- The raised top of a watertight hatch lid on a survey boat's electronics box. The payload stands on it.
- Datum: the lid's centre, on the top face of its rim.
- Rim: a flat aluminium ring with an opening of 444 × 424 mm. The crown must join it watertight all round.
- Screw heads 7.6 mm across stand on the rim, 242 mm (across) and 232 mm (along) from the centre lines.
- Two cross ribs lie below, at 139 mm fore and aft of centre, with their top edges 18 mm above the rim.
- Four payload feet at x = -148 and 106, over the ribs. Each takes two M5 screws from below, 15 mm fore and aft of the rib.
- Load: 45 kg over the four feet, plus waves breaking on top.
- 25 a year.

The crown must be tight first and stiff second, since the ribs take the payload: 450 N over four feet is about 113 N each, straight above a rib. So 2 mm sheet is enough. I use 5052-H32, which folds and welds well and stands salt water.

One laser-cut blank has its four sides folded down by 45° with a 2 mm inside radius. The flat top is 422 × 402 mm, and the slopes fall 18 mm to land on the rim at 458 × 438 mm. That puts the joint 7 mm outside the opening and leaves nearly 8 mm between sheet and screw heads for the weld. Slopes also shed water and leave no upright wall for a wave to hit.

The slopes widen toward their lower corners, so neighbouring edges stand only 0.5 mm apart at the rim and 2 mm at the fold, and can be welded shut with filler rod together with the rim. Eight 5.5 mm holes take the feet's screws, which are sealed from below.

The part in CadQuery (millimetres):

```python
"""Lid crown. Its four open corners are welded shut together with the rim.
z = 0 is the underside of the flat top, 18 mm above the rim's top face; x runs to port."""

import math
import cadquery as cq

SIDES = (-1, 1)  # starboard, port
CLEAR = {3: 3.4, 4: 4.5, 5: 5.5, 6: 6.6, 8: 9}
BOX_T = 2
BOX_BEND = 2
HATCH_Y = 1200
HATCH = (500, 480)
CROWN, CROWN_H = (422, 402), 18
RAIL_X = -21
RAIL_SPAN = 254
RAIL_SCREWS = 30
RAIL_Y = [HATCH_Y + e * 3 * (HATCH[1] - 16) / 10 for e in SIDES]

KNEE = BOX_BEND * math.tan(math.pi / 8)  # how far a bend of 45 degrees begins before its corner


def shoulder(length, gap, start, end, inset):
    """A bend of 45 degrees along x, toward -z, and the flange beyond it, whose far edge is shorter by start and end."""
    run = inset * math.sqrt(2)
    bend = (
        cq.Workplane("XZ", origin=(0, -KNEE, 0))
        .moveTo(gap, 0)
        .rect(length - 2 * gap, BOX_T, centered=False)
        .revolve(45, (0, -BOX_BEND, 0), (-1, -BOX_BEND, 0))
    )
    slope = cq.Plane(origin=(0, 0, 0), xDir=(1, 0, 0), normal=(0, 1, 1))
    flange = (
        cq.Workplane(slope)
        .polyline([(gap, KNEE), (length - gap, KNEE), (length - gap - end, run), (gap + start, run)])
        .close()
        .extrude(BOX_T)
    )
    return bend.union(flange)


RAIL_FEET = [(RAIL_X + s * RAIL_SPAN / 2, y) for s in SIDES for y in RAIL_Y]
RAIL_HOLES = [(x, y + e * RAIL_SCREWS / 2) for x, y in RAIL_FEET for e in SIDES]

part = cq.Workplane("XY").box(
    CROWN[0] - 2 * KNEE, CROWN[1] - 2 * KNEE, BOX_T, centered=(True, True, False)
)
for k in range(4):
    length, out = CROWN[k % 2], CROWN[1 - k % 2] / 2
    part = part.union(
        shoulder(length, KNEE, -CROWN_H - 0.5, -CROWN_H - 0.5, CROWN_H)
        .translate((-length / 2, out, 0))
        .rotate((0, 0, 0), (0, 0, 1), 90 * k)
    )

holes = (
    cq.Workplane("XY")
    .pushPoints([(x, y - HATCH_Y) for x, y in RAIL_HOLES])
    .circle(CLEAR[5] / 2)
    .extrude(BOX_T)
)

result = part.cut(holes)
```
